The scrubber's upper frame stands on four posts of 30 x 30 mm box tube and has to come off the base plate for big repairs. This part joins each post's lower end to the plate.

From the post's centre, toward the machine's middle, the plate has two M6 threads 36 mm in and 13 mm to either side. At two of the four posts an 8 mm grooved locating pin, about 8.3 mm over its grooves, stands between them, 36 mm in. A water tank begins 62 mm in, and the plate's edge is 34 mm out the other way.

Each post presses down with 350 N. Hard braking adds a rocking moment of 20 N m, fore and aft. The post is closed at its top. Use one design for all four corners: 1,200 a year.

The threads lie on one side of the post only, so the foot is a flat tongue. It runs 50 mm inward, short of the tank, and 20 mm outward, enough for a weld round the 30 mm tube.

It widens from 40 to 52 mm toward the screws, which leaves about 8 mm of metal beside each 6.6 mm hole. In braking it rocks on one long edge, 38 mm from the farther screw: 20 N m / 0.038 m is about 530 N, little for an M6.

Every foot has the 9 mm pin hole, though only two corners use it, so there is one part to stock. A hole of 8.2 mm, the pin's nominal size and a little play, would be too small: the pin is about 0.1 mm bigger over its grooves, and the coat can take another 0.2 mm off the hole, so the frame wouldn't drop on to its pins. 9 mm leaves 0.5 mm of play when coated. Welding also pulls the posts out of place, so the feet are screwed to a jig at the plate's spacing while the frame is welded. A hole of 8.5 mm under the tube vents it while it's welded and coated.

It is laser-cut from 6 mm S235, holes and all, and coated with the frame.

The part in build123d (millimetres):

```python
"""Foot."""

from build123d import *

CUT = Mode.SUBTRACT
CLEAR = {3: 3.4, 4: 4.5, 5: 5.5, 6: 6.6, 8: 9}  # clearance holes
FOOT_T = 6
DOWEL = (8, 24)


def anticlockwise(points):
    return points if sum(a[0] * b[1] - a[1] * b[0] for a, b in zip(points, points[1:] + points[:1])) > 0 else points[::-1]


def outline(points, outer=0, inner=0, grow=0):
    """A sketch through the points, grown by so much, with radii in its outer and inner corners."""
    ring = [Vector(*p) for p in anticlockwise([tuple(p) for p in points])]
    legs = [((p - ring[k - 1]).normalized(), (ring[(k + 1) % len(ring)] - p).normalized()) for k, p in enumerate(ring)]
    turns = [(p + Vector(a.Y + b.Y, -a.X - b.X) * (grow / (1 + a.dot(b))), a.cross(b).Z) for p, (a, b) in zip(ring, legs) if abs(a.cross(b).Z) > 1e-6]
    with BuildSketch() as sketch:
        Polygon(*(p for p, _ in turns), align=None)
        for radius, way in ((outer, 1), (inner, -1)):
            picked = [v for v in sketch.vertices() if any(turn * way > 0 and (Vector(v) - p).length < 1e-4 for p, turn in turns)]
            if radius and picked:
                fillet(picked, radius)
    return sketch.sketch


def holes(diameter, points):
    """Round holes in the open sketch."""
    with Locations(*points):
        Circle(diameter / 2, mode=CUT)


FOOT_HOLES, FOOT_DOWEL = [(-36, -13), (-36, 13)], (-36, 0)


def plate(sketch, thickness, plane=Plane.XY):
    with BuildPart() as piece:
        extrude(plane * sketch, thickness, dir=plane.z_dir)
    return piece.part


with BuildSketch() as blank:
    add(outline([(-50, -26), (20, -20), (20, 20), (-50, 26)], outer=4))
    holes(CLEAR[6], FOOT_HOLES)
    holes(DOWEL[0] + 1, [FOOT_DOWEL])  # clears the pin's grooves, coated
    holes(8.5, [(0, 0)])  # vents the post

result = plate(blank.sketch, FOOT_T)
```
